The skirt closes a robotic mower's rear body between shell and lawn and keeps stones and feet away from the cutter; 20,000 a year. With x rearward from the bumper's tip, y from the centre line and z from the lawn, it hangs from a floor at z 134 with points for 3.9 mm thread-forming screws at (414, ±218), (555, ±218) and (687, ±180), leaves a 1.2 mm gap at x 243 to the apron, which closes the front body in the same way, and meets a shell edge that falls from z 250 at x 248 to 105 at x 430 and rises to 171 at x 727; two 12 × 3 mm shell pins end at (256, ±236, 244.5). It must clear wheels of 118 mm radius about x 241, z 118, from y 187 outward, their 80 mm wide drives, casters that sweep 72 mm round (608, ±144) up to z 106, and a cutting deck 330 mm wide, stay above z 40, and survive kerb knocks, sun and hosing.

Kerb knocks call for a material that bends and recovers, so the skirt is injection moulded in PP with a 3 mm outer wall. Plain PP turns brittle in sun and frost, so the grade must be a black, UV-stabilised impact copolymer. Its foot is at z 52, and a short flap behind each wheel reaches down to z 40.

Six hollow posts reach up to the floor. The screws go in from below and clamp 3 mm of plastic at the top of each post, so short screws suffice.

An inner wall, 2.0 to 2.4 mm thick, forms a tunnel for deck and casters. Round each caster it has a radius of 76.5 mm at the foot, which leaves over 4 mm to the sweeping tyre. The wheel arches stand about 7 mm off the tyres. A floor joins inner and outer walls, so clippings cannot pack between them from below, and four 3 mm holes drain it. The inner wall also closes on each wheel arch, since a wall that ended at x 377 would leave a slit of 5 to 10 mm, through which clippings get in from the tunnel. Running it straight on at y 200 is not enough: the floor above ends at x 385 there, and clippings would come over the top. So the wall bends inward under that floor, from y 200 at x 390 to y 178 at x 380, and a rib joins it to the arch, over 10 mm clear of the deck. The rib leaves the mould upward, as the arch's outside does, so it thickens from 2 mm at the top to 4 mm at the foot.

Sockets on the arches take the shell's pins with 0.35 mm of play all round. The hem has ten notches on each side, 13 mm wide.

CAD program (build123d, mm):

```python
"""Skirt."""

import functools
import math
from build123d import *

AXLE_X = 241
WHEEL_R = 118
SWIVEL_X = 608
SWIVEL_Y = 144
DRAFT = math.tan(math.radians(1))
WALL = 3
FLANK = [
    ((72, 0, 128), (45, 0, 184), (53, 0, 197), (61, 0, 210), (69, 0, 223)),
    ((72, 55, 128), (45, 55, 184), (53, 55, 197), (61, 55, 210), (69, 55, 223)),
    ((73, 98, 129), (46, 100, 184), (54, 99, 197), (62, 98, 210), (70, 97, 223)),
    ((77, 123, 135), (51, 125, 186), (59, 123, 199), (66, 121, 211), (74, 119, 224)),
    ((87, 142, 148), (66, 143, 192), (72, 140, 205), (78, 138, 217), (85, 136, 229)),
    ((108, 169, 173), (98, 170, 208), (103, 167, 220), (108, 165, 231), (113, 163, 242)),
    ((145, 204, 209), (142, 206, 233), (145, 203, 242), (148, 200, 250), (151, 197, 258)),
    ((195, 237, 241), (195, 238, 254), (197, 234, 261), (198, 229, 267), (200, 225, 274)),
    ((248, 249.6, 250), (248, 250, 262), (249, 245, 268), (250, 239, 274), (251, 233, 280)),
    ((299, 246.6, 236), (299, 247, 250), (299, 240, 259), (299, 233, 268), (299, 226, 277)),
    ((346, 240.5, 200), (346, 241, 218), (346, 230, 233), (346, 220, 251), (345, 212, 271)),
    ((380, 238.4, 154), (380, 239, 176), (382, 225, 201), (382, 213, 232), (380, 204, 264)),
    ((404, 239.5, 118), (404, 240, 137), (410, 228, 170), (412, 214, 213), (410, 201, 258)),
    ((430, 241.1, 105), (430, 241.5, 119), (438, 233, 152), (441, 218, 199), (440, 199, 252)),
    ((472, 242.6, 107), (472, 243, 120), (476, 238, 144), (478, 227, 178), (478, 198, 246)),
    ((530, 243.6, 114), (530, 244, 127), (530, 240, 146), (530, 233, 172), (528, 196, 243)),
    ((595, 241.6, 126), (595, 242, 139), (594, 237, 162), (593, 226, 194), (582, 191, 246)),
    ((654.9, 232.6, 138), (655, 233, 151), (651, 225, 181), (645, 211, 219), (621, 180, 254)),
    ((699.7, 200.7, 153), (700, 201, 166), (692, 193, 197), (683, 179, 234), (646, 155, 261)),
    ((720.6, 144.9, 167), (721, 145, 180), (711, 140, 208), (699, 131, 239), (657, 115, 264)),
    ((725.6, 75, 171), (726, 75, 184), (715, 73, 210), (703, 69, 239), (660, 61, 265)),
    ((726.6, 0, 171), (727, 0, 184), (716, 0, 210), (704, 0, 239), (661, 0, 265)),
]
CHIN_STATIONS = 7
PANEL_STATIONS = (2, 6, 10, 14, 17, 20)
HEM_Z = 52
HEM_WALL = 3
HEM_GAP = 0.6
SPLIT_X = 243
HEM = [
    ((74, 0, 88), (80, 0, 70), (88, 0)), ((74, 55, 88), (80, 55, 70), (88, 55)), ((75, 97, 88), (81, 96, 70), (89, 95)),
    ((80, 121, 90), (85, 119, 70), (92, 117)), ((90, 139, 100), (95, 137, 70), (100, 134)), ((111, 166, 130), (116, 161, 70), (119, 158)),
    ((148, 200, 175), (153, 183, 70), (155, 178)), ((196, 234, 200), (199, 205, 70), (200, 198)), ((248, 246, 200), (248, 215, 70), (248, 208)),
    ((299, 244, 190), (299, 216, 70), (299, 208)), ((346, 237, 160), (346, 214, 70), (346, 207)), ((380, 235, 120), (380, 226, 68), (380, 219)),
    ((404, 237, 96), (404, 235, 66), (404, 229)), ((430, 239, 88), (430, 237, 64), (430, 231)), ((472, 241, 88), (472, 239, 64), (472, 232)),
    ((530, 241, 92), (530, 239, 65), (530, 232)), ((594, 239, 98), (593, 237, 67), (592, 230)), ((652, 229, 104), (649, 226, 70), (645, 218)),
    ((695, 197, 110), (690, 193, 72), (682, 187)), ((712, 142, 116), (704, 140, 72), (695, 138)), ((716, 74, 118), (707, 73, 72), (697, 72)),
    ((717, 0, 118), (708, 0, 72), (698, 0)),
]
WELL_R, WELL_Y, DRIVE_NOTCH = 125.5, 178, 43
TUNNEL = [(360, 178, 0), (380, 178, 0), (390, 200, 0), (560, 200, 0), (688, 100, 0)]  # behind the wheels it widens only where the floor above covers it
CASTER_WELL_R, NOTCH_X, NOTCH_PITCH, NOTCHES, NOTCH_W = 76.5, 420, 27.4, 10, 13
SKIRT_SCREWS = [(414, 218), (555, 218), (687, 180)]
SKIRT_DRAINS = [(427, 223), (693.5, 8)]
ARCH_PINS, ARCH_TOP = [(226, 4, 4), (256, 12, 3)], (236, 244.5)  # the shell's pins in the tops of apron and skirt: x, length and width; their y and lower end
FLOOR_Z = 134
BIG = (3.9, 3.2, 4.4, 9)


def both(half):
    """A list of (x, y, ...) on the right side, and the same on the left: a closed outline, or places in pairs."""
    return [*half, *((p[0], -p[1], *p[2:]) for p in reversed(half) if p[1])]


def oblong(x0, x1, y0, y1, r=0):
    return [(x0, y0, r), (x1, y0, r), (x1, y1, r), (x0, y1, r)]


def outline(corners, z=0, inset=0):
    """A closed wire at height z through corners (x, y, radius), drawn in by inset: one size, or one for the side after each corner."""
    points = [Vector(c[0], c[1], z) for c in corners]
    insets = inset if isinstance(inset, list) else [inset] * len(points)
    way = math.copysign(1, sum(a.cross(b).Z for a, b in zip(points, points[1:] + points[:1])))
    bends = []
    for k, (p, corner) in enumerate(zip(points, corners)):
        u, v = (p - points[k - 1]).normalized(), (points[(k + 1) % len(points)] - p).normalized()
        p, turn = p + (v * insets[k - 1] - u * insets[k]) * (way / u.cross(v).Z), math.atan2(u.cross(v).Z, u.dot(v))
        r = max(corner[2] - min(insets[k - 1], insets[k]) * math.copysign(1, turn * way), 0.3) if len(corner) > 2 and corner[2] else 0
        leg = r * math.tan(abs(turn) / 2)
        bends.append((p - u * leg, p + (v - u).normalized() * (r / math.cos(turn / 2) - r), p + v * leg) if r else (p,))
    edges = []
    for bend, following in zip(bends, bends[1:] + bends[:1]):
        edges += [Edge.make_three_point_arc(*bend)] if len(bend) > 1 else []
        edges.append(Edge.make_line(bend[-1], following[0]))
    return Wire(edges)


def stack(corners, *levels):
    """A solid through the outline at each level (z, inset)."""
    return Solid.make_loft([outline(corners, *level) for level in levels], ruled=True)


def drafted(corners, wide, narrow, inset=0, draft=DRAFT):
    """The outline at height wide, tapering by its draft toward height narrow."""
    return stack(corners, (wide, inset), (narrow, inset + draft * abs(narrow - wide)))


def block(x0, x1, y0, y1, z0, z1):
    return Solid.make_box(abs(x1 - x0), abs(y1 - y0), abs(z1 - z0), Plane(origin=(min(x0, x1), min(y0, y1), min(z0, z1))))


def turned(profile, x=0, y=0):
    """A profile (r, z, radius of the corner) revolved about the upright through x, y."""
    return Solid.revolve(Face(outline(profile)).rotate(Axis.X, 90), 360, Axis.Z).translate((x, y, 0))


def peg(x, y, z0, z1, d0, d1=None):
    """An upright cylinder, or a cone from diameter d0 at z0 to d1 at z1."""
    return turned([(0, z0), (d0 / 2, z0), ((d1 or d0) / 2, z1), (0, z1)], x, y)


def boss(x, y, root, tip, d):
    """A drafted peg that is d across at its tip."""
    return peg(x, y, root, tip, d + 2 * DRAFT * abs(tip - root), d)


def rib(a, b, root, tip, t):
    """A drafted rib from a to b that is t thick at its tip."""
    side = Vector(a[1] - b[1], b[0] - a[0]).normalized() * (t / 2)
    corners = [(p[0] + s * side.X, p[1] + s * side.Y) for p, s in ((a, 1), (b, 1), (b, -1), (a, -1))]
    return stack(corners, (tip, 0), (root, -0.7 * DRAFT * abs(tip - root)))


def across(profile, y0, y1):
    """A profile (x, z, radius) extruded from y0 to y1."""
    return Solid.extrude(Face(outline(profile)).rotate(Axis.X, 90).translate((0, y0, 0)), (0, y1 - y0, 0))


def two_sides(*solids):
    return [*solids, *(s.mirror(Plane.XZ) for s in solids)]


def cut(solids):
    """Takes solids out of the piece that is being built."""
    add(solids, mode=Mode.SUBTRACT, clean=False)


def join(solids):
    """Adds solids to the piece that is being built."""
    add(solids, clean=False)


def girdle(half):
    """A smooth closed line round the mower through one point at each station."""
    def closed(points):
        return [*points, *(Vector(p.X, -p.Y, p.Z) for p in points[-2:0:-1])] * 3
    guide, points, run = closed([(Vector(row[1]) + Vector(row[3])) / 2 for row in FLANK]), closed(half), [0]
    for a, b in zip(guide, guide[1:]):
        run.append(run[-1] + math.hypot(b.X - a.X, b.Y - a.Y))
    def way(k):
        g, h = run[k] - run[k - 1], run[k + 1] - run[k]
        return ((points[k] - points[k - 1]) * (h / g) + (points[k + 1] - points[k]) * (g / h)) / (g + h)
    count = len(points) // 3
    knots = [*PANEL_STATIONS, *(count - k for k in reversed(PANEL_STATIONS)), count + PANEL_STATIONS[0]]
    return [Edge.make_spline(points[a:b + 1], [way(a), way(b)], parameters=run[a:b + 1], scale=False) for a, b in zip(knots, knots[1:])]


def band(*lines):
    """The faces between neighbouring lines."""
    edges = [girdle(line) for line in lines]
    return [Face.make_surface_from_curves(a, b) for low, high in zip(edges, edges[1:]) for a, b in zip(low, high)]


def girdled(lines):
    """The body inside the lines, of which the first and the last lie level."""
    return Solid(Shell([Face(Wire(girdle(lines[0]))), *band(*lines), Face(Wire(girdle(lines[-1])))]))


def tangent(line, k):
    before = line[k - 1] if k else Vector(line[1].X, -line[1].Y, line[1].Z)
    after = line[k + 1] if k + 1 < len(line) else Vector(line[-2].X, -line[-2].Y, line[-2].Z)
    return ((line[k] - before).normalized() + (after - line[k]).normalized()).normalized()


def moved_in(line, inset=0, rise=0, z=None):
    """The line drawn in by inset in plan, and raised or laid flat at z."""
    flat = [Vector(p.X, p.Y) for p in line]
    return [q + tangent(flat, k).cross(Vector(0, 0, 1)) * inset + Vector(0, 0, p.Z + rise if z is None else z) for k, (p, q) in enumerate(zip(line, flat))]


def under(lines, depth):
    """The lines, listed from the bottom up, at that depth under the surface that they span."""
    out = []
    for i, line in enumerate(lines):
        row = []
        for k, p in enumerate(line):
            normals = [tangent(line, k).cross(lines[j + 1][k] - lines[j][k]).normalized() for j in (max(i - 1, 0), min(i, len(lines) - 2))]
            row.append(p + (normals[0] + normals[1]) * (depth / (1 + normals[0].dot(normals[1]))))
        out.append(row)
    return out


def toward(line, other, far):
    return [p + (q - p).normalized() * far for p, q in zip(line, other)]


def flank_lines(depth=0):
    lines = [[Vector(row[i]) for row in FLANK] for i in range(5)]
    if not depth:
        return lines
    lines = under(lines, depth)
    upright = [Vector(q.X if row[0][0] > 500 else row[0][0], q.Y, row[0][2]) for q, row in zip(moved_in(lines[1], -0.4), FLANK)]  # only for the shell's inside; the skirt uses depth 0
    lines[0][CHIN_STATIONS:] = upright[CHIN_STATIONS:]
    return lines


def hem_lines(depth=0):
    top = moved_in(flank_lines()[0], 0.3, -HEM_GAP)
    lines = [[Vector(*row[2], HEM_Z) for row in HEM], [Vector(row[1]) for row in HEM], [Vector(row[0]) for row in HEM], top]
    return [moved_in(line, depth * 1.05, depth * (k < 2) / (k + 1)) for k, line in enumerate(lines)]


@functools.cache
def hem_wall():
    """The black bowl under the shell, from which apron and skirt are cut, and the room up to the middle of its wall."""
    outside, inside, middle = hem_lines(), hem_lines(HEM_WALL), hem_lines(HEM_WALL / 2)
    bowl = Solid(Shell([Face(Wire(girdle(outside[0]))), *band(*outside, *reversed(inside)), Face(Wire(girdle(inside[0])))]))
    top = toward(middle[-1], middle[-2], 1)
    room = girdled([*middle[:-1], top, moved_in(top, 2.4), moved_in(moved_in(top, 9), z=270)])
    return bowl, room


def wheel_well(grow=0):
    r, lean = WELL_R + grow, 8
    arch = [(AXLE_X - r - lean / 2, 0), (AXLE_X - r + lean / 2, WHEEL_R + r, r - 3), (AXLE_X + r - lean / 2, WHEEL_R + r, r - 3), (AXLE_X + r + lean / 2, 0)]
    return across(arch, 150, 300) & drafted(oblong(0, 500, WELL_Y - 1 - grow, 400), -10, 260)


def y_on(line, x):
    """Where a line passes x on the right side."""
    points = [edge.position_at(k / 40) for edge in girdle(line)[:5] for k in range(41)]
    a, b = next((a, b) for a, b in zip(points, points[1:]) if a.X <= x < b.X)
    return a + (b - a) * ((x - a.X) / (b.X - a.X))


def shell_screw_well(x, y, top, bottom=FLOOR_Z, cup=0):
    """A hollow post that takes a screw from below: the post, and its bore. With cup, a cone so deep on its top centres the boss that it carries."""
    grow, r = 2 * DRAFT * (top - bottom), BIG[2] / 2
    mouth = [(r, top), (BIG[3] / 2 + 0.15, top), (BIG[3] / 2 + 2.2, top + cup + 1), (0, top + cup + 1)] if cup else [(r, top + 3), (0, top + 3)]
    return boss(x, y, bottom + 1, top + cup, 14.5 if cup else 13.5), turned([(0, bottom - 1), (4.5 + grow / 2, bottom - 1), (4.5, top - WALL), (r, top - WALL), *mouth], x, y)


def arch_outline(x, length, width):
    return oblong(x - length / 2, x + length / 2, ARCH_TOP[0] - width / 2, ARCH_TOP[0] + width / 2, width / 2 - 0.1)


def arch_socket(pin):
    """The boss on top of a wheel well that takes one of the shell's pins, and its hole with the lead-in."""
    corners, foot = arch_outline(*pin), ARCH_TOP[1]
    return stack(corners, (foot - 2, -2.7), (foot + 9, -2.5)), stack(corners, (foot - 6, -0.35), (foot + 6, -0.35), (foot + 10, -1.9))


def hem_half(x0, x1, posts):
    """The part of the bowl between x0 and x1 with its wheel wells, and the hollow posts that its screws stand in."""
    bowl, room = hem_wall()
    zone = block(x0, x1, -300, 300, 0, 300)
    walls = [solid & room for solid in two_sides(wheel_well(HEM_WALL)) + posts]
    return bowl.fuse(*walls).cut(*two_sides(wheel_well())).cut(drive_notch()) & zone


def drive_notch():
    return across([(AXLE_X - DRIVE_NOTCH - 2, 0), (AXLE_X - DRIVE_NOTCH, WHEEL_R + DRIVE_NOTCH, 12), (AXLE_X + DRIVE_NOTCH, WHEEL_R + DRIVE_NOTCH, 12), (AXLE_X + DRIVE_NOTCH + 2, 0)], -190, 190)


def tunnel(low, high):
    """The room of deck and casters inside the skirt; low and high are what it is widened by at foot and top."""
    rooms = [stack(both(TUNNEL), (HEM_Z - 1, -low), (FLOOR_Z - 0.5, -high)), *(peg(SWIVEL_X, y, HEM_Z - 1, FLOOR_Z - 0.5, 2 * (CASTER_WELL_R + low), 2 * (CASTER_WELL_R + high)) for y in (SWIVEL_Y, -SWIVEL_Y))]
    return rooms[0].fuse(*rooms[1:])


def behind_wheels():
    return across([(377, HEM_Z - 2), (379, FLOOR_Z + 1), (800, FLOOR_Z + 1), (800, HEM_Z - 2)], -300, 300)


def skirt_notch(x, depth):
    """A notch in the skirt's hem (depth 0), or the pad behind it."""
    foot, chamfer, knee = (y_on(line, x) for line in hem_lines()[:3])
    ahead = y_on(hem_lines()[1], x + 2) - y_on(hem_lines()[1], x - 2)
    top = chamfer + (knee - chamfer) * (13 / (knee.Z - chamfer.Z))
    place = Plane(origin=(x, chamfer.Y, 0), x_dir=(-ahead.Y, ahead.X, 0), z_dir=(0, 0, 1)).location
    lean = math.cos(math.atan2(ahead.Y, ahead.X))
    a, b = ((foot.Y - chamfer.Y) * lean + 1, HEM_Z), ((top.Y - chamfer.Y) * lean, top.Z)
    if depth:
        return place * across([(a[0] - 1.6, a[1] + 1.2), (-1.5, chamfer.Z), (b[0] - 1.2, b[1]), (b[0] - depth, b[1] + 0.5), (a[0] - depth - 0.2, a[1] + 1.2)], -NOTCH_W / 2 - 2, NOTCH_W / 2 + 2)
    return place * (across([(a[0] - 0.2, a[1] - 1), (b[0] + 0.3, b[1] + 1), (9, b[1] + 1), (9, a[1] - 1)], -NOTCH_W, NOTCH_W) & drafted(oblong(-20, 20, -NOTCH_W / 2, NOTCH_W / 2), HEM_Z - 2, 90, 0, 0.05))


wells, (socket, socket_hole) = [shell_screw_well(x, y, FLOOR_Z, HEM_Z) for x, y in both(SKIRT_SCREWS)], arch_socket(ARCH_PINS[1])
notches = [NOTCH_X + k * NOTCH_PITCH for k in range(NOTCHES)]
fence = tunnel(2.4, 0.7).cut(tunnel(0, -1.3), block(0, 800, -300, 300, 0, HEM_Z + 1)) & behind_wheels()
link = rib((367, 177.8), (380, 177.8), HEM_Z + 1, FLOOR_Z - 0.5, 2).cut(wheel_well(1), behind_wheels())  # joins the fence to the wheel well; its draft opens upward
flap = [rib((370, 208), (408, 208), HEM_Z + 1, 38, 2) & across([(360, 60), (360, 38.5), (415, 48.5), (415, 60)], 190, 220), rib((371, 200), (371, 208.5), HEM_Z + 1, 41.5, 1.8)]
with BuildPart() as skirt:
    join(hem_half(SPLIT_X + HEM_GAP, 800, [post for post, _ in wells]))
    join([fence, *two_sides(link, socket.cut(wheel_well(1)), *flap, *(skirt_notch(x, 2.6) for x in notches))])
    cut([tunnel(0, -1.3) & block(372.5, 800, -300, 300, 0, HEM_Z + 4), drafted(oblong(200, 380, -WELL_Y + 3, WELL_Y - 3), HEM_Z + 4, HEM_Z - 2)])
    cut([bore for _, bore in wells] + two_sides(socket_hole, *(skirt_notch(x, 0) for x in notches), *(peg(x, y, HEM_Z - 1, HEM_Z + 4, 3) for x, y in SKIRT_DRAINS)))

result = skirt.part
```
